The output shaft of a micro servo needs an upper bearing, at low cost and 200,000 a year. The shaft is an acetal neck of 4.0 mm that swings 60° each way at up to 143 rpm.

Take Z 0 as 0.1 above the shaft's collar. The cover's seat is 6.92 in diameter and ends at a roof at Z 0.9. A rib of the cover, 1.6 wide, runs down through this space on the +Y side, from radius 2.6 outward.

Side load at stall is about 30 N. The driving gear lies toward +X and pushes the shaft sideways and toward −X. A pull on the horn arrives from the collar below. Expect −10 to 50 °C, damp air and a trace of grease.

At 143 rpm the neck slides at only 30 mm/s, so a plain ring will do and a ball race isn't worth its price. PA6 runs well against acetal and moulds cheaply.

The ring is 7.0 outside, 0.08 over its seat, and 0.9 high, so the roof backs it up when the horn is pulled. With 0.15 chamfers the bore keeps 0.6 of land: 30 / (4.0 × 0.6) is about 12 MPa.

The bore is 4.12. Moulding bands can take 0.08 of that play, and press, heat and damp another 0.04. The very worst pair would have none left.

A notch 2.0 wide passes the rib with 0.2 each side. It starts 2.5 from the axis and leaves 0.44 of wall. A flat at 3.1 on the +X side, where the driving gear doesn't press the shaft, keeps the gate's stub off the seat.

The model, in build123d:

```python
"""Bearing ring."""

from build123d import *

WALL = 0.5  # thin-wall moulding: gears of 7 run inside a case of 8.2
BOSS_TOP = 21.3
TRAY_Z = 11.45
END_PLAY, WHEEL_GAP = 0.1, 0.25  # a floating gear meets its thrust face while its wheel is still 0.15 off the next one
PEDESTAL = 0.4  # gear 2's gate passes this far over the deck
GEAR_2_WHEEL = 0.95
GEAR_3_WHEEL = 0.85
GEAR_4_WHEEL = 1.45
GEAR_1_Z = GEAR_2_Z = TRAY_Z + PEDESTAL
GEAR_3_Z = GEAR_2_Z + GEAR_2_WHEEL + WHEEL_GAP
GEAR_4_Z = GEAR_3_Z + GEAR_3_WHEEL + WHEEL_GAP
OUTPUT_Z, OUTPUT_FACE = GEAR_4_Z + GEAR_4_WHEEL + WHEEL_GAP, 3.1
COLLAR_HIGH = 0.85
NECK_D = 4.0
STOP_WIDE, STOP_R, STOP_PLAY = 1.6, 2.6, 0.2  # the cover's stop rib
RING_D = 7.0
RING_PLAY = 0.12
RING_LEAD = 0.15
RING_FLAT = 3.1  # for its gate, on the side that the mesh leaves unloaded
RING_Z = OUTPUT_Z + OUTPUT_FACE + COLLAR_HIGH + END_PLAY
RING_HIGH = BOSS_TOP - WALL - RING_Z

with BuildPart() as ring:
    with BuildSketch():
        Circle(RING_D / 2)
        Circle((NECK_D + RING_PLAY) / 2, mode=Mode.SUBTRACT)
        # Notch that passes the cover's rib
        with Locations((0, STOP_R - STOP_PLAY / 2)):
            Rectangle(STOP_WIDE + 2 * STOP_PLAY, RING_D, align=(Align.CENTER, Align.MIN), mode=Mode.SUBTRACT)
    extrude(amount=RING_HIGH)
    chamfer(ring.edges().group_by(Axis.Z)[0] + ring.edges().group_by(Axis.Z)[-1], RING_LEAD)
    # Flat that keeps the gate off the seat
    split(bisect_by=Plane.YZ.offset(RING_FLAT), keep=Keep.BOTTOM)

result = ring.part
```
